- Two of these hold a laser mirror mount at beam height above a plate; one such pair rides on a moving gantry.
- The beam runs 97 mm above the plate's top face. In the mount it lies 35 mm above the underside.
- The mount's foot is 8 mm thick and has two 6.6 mm holes, 79 mm apart, in round ends 16 mm wide.
- The plate has M6 threads under those holes.
- The mount weighs 0.34 kg. Screw tension may reach 6 kN.
- Tilt matters: the mirror steers the beam to a lens.
- 20 a year.

The height follows from the beam: 97 - 35 = 62 mm. Both posts of a pair must match in length, or the mirror leans, so each is turned from bar with its two ends faced square.

A plain sleeve does the job. One long M6 screw passes through mount and post into the plate and clamps all three, so the post needs no threads. The bore is 6.6 mm, and the outside is 16 mm to match the round ends of the foot. At its chamfered ends the ring carries 6,000 N / 142 mm² = 42 MPa, far below the yield of 6061-T6. Aluminium keeps each post at about 28 g, which suits the pair on the gantry. The outer edges have 0.5 mm chamfers, and the part is anodised black.

The part in build123d (millimetres):

```python
"""Mirror post."""

from collections import namedtuple
from types import SimpleNamespace as Sizes
from build123d import *

AXIS_T = 25
SMALL = Sizes(name="15", rail=15, rail_h=15, rail_bolt=4, rail_sunk=5.3, gauge=48, height=28, block_w=34, block_l=61, block_holes=(13, 13), block_at=32, half=63,
              channel=60, channel_d=15, screw=16, lead=10, nut=28, nut_l=47, flange=48, flats=40, nut_circle=38, bolt=5, housing_l=30, housing_w=54, housing_holes=(9, 21),
              journal=12, bearing=28, bearing_w=8, tail=10, tail_bearing=26, seat=63, end=10, coupling=30, coupling_l=35, coupling_at=7, cap_holes=(15, 14), cap_bolt=3,
              plate_w=120, plate_t=12, end_bolt=38, end_dowel=52, motor=60, pilot=50, motor_circle=70, motor_bolt=4, shaft=14, shaft_l=30,
              buffer=38, nipple=6, nipple_l=5.3, nipple_h=20, nipples_out=True, tail_pair=False, tail_t=12)
STAND_Z = 1000
GANTRY_T = 15
GANTRY_Z = STAND_Z + AXIS_T + SMALL.height + GANTRY_T
RAY_Z = 1165
MIRROR_H = 35
MIRROR_POST_D = 16
Thread = namedtuple("Thread", "pitch clear counterbore head button key flats nut")
METRIC = {3: Thread(0.5, 3.4, 6.5, 5.5, 5.7, 2.5, 5.5, 2.4), 4: Thread(0.7, 4.5, 8, 7, 7.6, 3, 7, 3.2), 5: Thread(0.8, 5.5, 10, 8.5, 9.5, 4, 8, 4.7),
          6: Thread(1, 6.6, 11, 10, 10.5, 5, 10, 5.2), 8: Thread(1.25, 9, 15, 13, 14, 6, 13, 6.8)}


def pipe(d, bore_d, z0, z1, centres=((0, 0),), plane=Plane.XY):
    with BuildSketch(plane.offset(z0)) as section:
        with Locations(*centres):
            Circle(d / 2)
            Circle(bore_d / 2, mode=Mode.SUBTRACT)
    extrude(section.sketch, z1 - z0, dir=plane.z_dir)


with BuildPart() as p:
    pipe(MIRROR_POST_D, METRIC[6].clear, 0, RAY_Z - MIRROR_H - GANTRY_Z)
    chamfer(p.edges().filter_by(GeomType.CIRCLE).group_by(SortBy.RADIUS)[-1], 0.5)

result = p.part
```
